A waterjet's shaft passes from the flooded intake into a dry engine room at 3,800 rpm. The housing on that line holds its thrust bearing in oil and keeps the sea out of it.

Positions run aft from the bearing's front face:
- Bearing pair: matched tapered rollers 31308/DF, 40 × 90 × 50.5 mm, at 0. A spacer lies between its outer rings, from 17 to 33.5.
- A cap closes the front. Its 5 mm spigot enters the bearing's bore and touches the outer ring.
- Oil seal: 50 × 72 × 8 mm, behind the bearing.
- Face seal's fixed ring: 70 mm outside, 14 mm long, its wet face at 87.
- The hull's seat is a flat face at 80, with a 80.05 mm bore and four M10 threads on a 112 mm circle, at 45 degrees to top and bottom. The screws come from the front through the cap. Sealing compound beds the housing on the seat, and the cap on the housing.
- Thrust is 24 kN forward, into the cap; astern it is less.
- Water that passes the face seal must not reach the oil.
- The oil is filled from above, through an M10 plug with breather and sealing ring. 24 a year.

Every seat here is round and on one axis, so the housing is turned from 6061-T6 bar. At 24 a year a casting would need a pattern and the same machining. Anodising protects it beside the wet seal.

The bearing's 90 mm bore runs on 5 mm past its front face to take the cap's spigot. At 50.5 mm it steps down to 72 mm. That shoulder takes the astern thrust, and the same 72 mm bore holds the oil seal.

Between 62 and 73 mm lies an empty chamber, 60 mm across, with a 6 mm hole downward. A leak from the face seal drips out there, where it can be seen, before it meets the oil seal. An M10 hole on top, drawn at 10 mm, takes the filler plug.

That hole lies at 25.25 mm and ends against the spacer between the bearing's outer rings; a closed spacer would let no oil in. So the bearing pair's supplier is asked for a 6 mm hole through the spacer, in the middle of its width. It is set under the filler as the bearing is fitted, and looked for through the open filler hole before the cap goes on. The plug's sealing ring needs a flat, since the round body falls away 0.58 mm at 9 mm from the hole's middle. So the hole has a spot face, 18 mm across and 0.6 mm deep.

The body is 140 mm across, which leaves 5.5 mm between each 11 mm screw hole and the bearing's bore. An 80 mm spigot, 6 mm long, centres it in the hull.

The part in CadQuery (millimetres):

```python
"""Bearing housing. z = 0 is the bearing's front face; z runs aft and y up. From the front: the cap's recess, thrust bearing, oil seal, a gap that drains downward, the face seal's seat, and a spigot into the hull's seat.."""

import cadquery as cq

HOUSING_D = 140
HOUSING_L = 80
HOUSING_BOLT_R = 56
HOUSING_SPIGOT = (80, 6)
CAP_SPIGOT = 5
THRUST_BEARING = (40, 90, 50.5)
OIL_SEAL = (50, 72, 8)
SEAL_SEAT = (52, 70, 14)
DRAIN_GAP = (62, 73, 6)
FILLER_FACE = (18, 0.6)  # spot face for the filler plug's sealing ring: across, and deep
CLEAR = {3: 3.2, 6: 6.6, 8: 9, 10: 11, 12: 13.5, 16: 17.5}

bearing, oil, water, rim, spigot = (d / 2 for d in (THRUST_BEARING[1], OIL_SEAL[1], SEAL_SEAT[1], HOUSING_D, HOUSING_SPIGOT[0]))
(gap_from, gap_to, drain), front, end = DRAIN_GAP, -CAP_SPIGOT, HOUSING_L + HOUSING_SPIGOT[1]

housing = (
    cq.Workplane("XZ")
    .polyline([(bearing + 1, front), (rim - 1, front), (rim, front + 1), (rim, HOUSING_L - 1), (rim - 1, HOUSING_L), (spigot, HOUSING_L), (spigot, end - 1), (spigot - 1, end), (water + 1, end),
               (water, end - 1), (water, gap_to), (30, gap_to), (30, gap_from), (oil, gap_from), (oil, THRUST_BEARING[2] + 1), (oil + 1, THRUST_BEARING[2]),
               (bearing, THRUST_BEARING[2]), (bearing, front + 1)])
    .close()
    .revolve(360, (0, 0, 0), (0, 1, 0))
)

bolt_holes = (
    cq.Workplane("XY", origin=(0, 0, front))
    .polarArray(HOUSING_BOLT_R, 45, 360, 4)
    .circle(CLEAR[10] / 2)
    .extrude(HOUSING_L - front)
)
filler = cq.Workplane("XZ", origin=(0, 0, THRUST_BEARING[2] / 2)).circle(10 / 2).extrude(-HOUSING_D)  # the bearing's spacer needs its oil hole under this one
filler_face = (
    cq.Workplane("XZ", origin=(0, rim - FILLER_FACE[1], THRUST_BEARING[2] / 2))
    .circle(FILLER_FACE[0] / 2)
    .extrude(-HOUSING_D / 2)
)
drain_hole = cq.Workplane("XZ", origin=(0, 0, (gap_from + gap_to) / 2)).circle(drain / 2).extrude(HOUSING_D)

result = housing.cut(bolt_holes).cut(filler).cut(filler_face).cut(drain_hole)
```
